Under the floor of a small tracked carrier, two lengthwise beams hold the wheel axles. The wheels stand outboard and try to roll the beams inward. This piece ties one beam to the other.

- The beams' inner walls stand 147 mm either side of the machine's middle and reach from 50 to 120 mm above the ground.
- The floor's flat underside lies 120 mm above the ground.
- Nothing here may hang lower than 80 mm above the ground.
- Bending: a bump of 6.9 kN at 75 mm from the hull's side gives 520 N·m. The nearest of four such ties takes up to half, 260 N·m.
- Mud, stones and water from below.
- 1,200 a year.

With 40 mm between floor and clearance line, a 40 mm box section on edge would use up all the room, so it lies flat. I take 40 x 20 x 2 mm tube in S235, which leaves 100 mm to the ground. Its section modulus is about 1,340 mm³, so 260 N·m gives 194 MPa, under the 235 MPa yield, before counting any help from the floor.

The piece is sawn square to 294 mm, the gap between the beams, and its ends butt on their walls. The 40 mm face lies against the floor and gives two long edges to weld along.

Welding closes the tube at both ends. One 4 mm hole in a side wall, 30 mm from an end, lets the hot air out, which would otherwise blow through the last of the weld. Left open, it would let in the water from below: it sits at mid-height, so up to 6 mm of water could stand in the tube and rust the bare inside. So once the tube has cooled, I have the hole closed with a spot of weld, before the hull is washed and painted.

The part in build123d (millimetres):

```python
"""Cross member."""

from build123d import *

HULL_Y = 177
FLOOR_Z = 120
SKIRT_Z = 50
TRACK_BEAM, CROSS_MEMBER = (30, FLOOR_Z - SKIRT_Z, 2), (40, 20, 2)  # box sections
BEAM_Y = HULL_Y - TRACK_BEAM[0]
VENT_D, VENT_AT = 4, 30


def box_tube(section, length, mitre_start=False, mitre_end=False):
    """Box section along z from 0; a mitre leaves the +x wall longer."""
    w, h, wall = section
    with BuildPart() as tube:
        with BuildSketch(Plane.XY.offset(-w * mitre_start)):
            RectangleRounded(w, h, 2 * wall)
            RectangleRounded(w - 2 * wall, h - 2 * wall, wall, mode=Mode.SUBTRACT)
        extrude(amount=length + w * (mitre_start + mitre_end))
        if mitre_start:
            split(bisect_by=Plane((0, 0, 0), z_dir=(1, 0, 1)))
        if mitre_end:
            split(bisect_by=Plane((0, 0, length), z_dir=(1, 0, -1)))
    return tube.part


def wall_holes(section, d, spots):
    """Holes through the +x wall of a box section, at (y, z)."""
    with BuildPart() as holes:
        with Locations(*[Location((section[0] / 2, y, z), (0, 90, 0)) for y, z in spots]):
            Cylinder(d / 2, 4 * section[2])
    return holes.part


section = CROSS_MEMBER
length = 2 * BEAM_Y

with BuildPart() as tube:
    add(box_tube(section, length))
    add(wall_holes(section, VENT_D, [(0, VENT_AT)]), mode=Mode.SUBTRACT)  # lets the air out in welding; once the tube is cool, a spot of weld closes it

result = tube.part
```
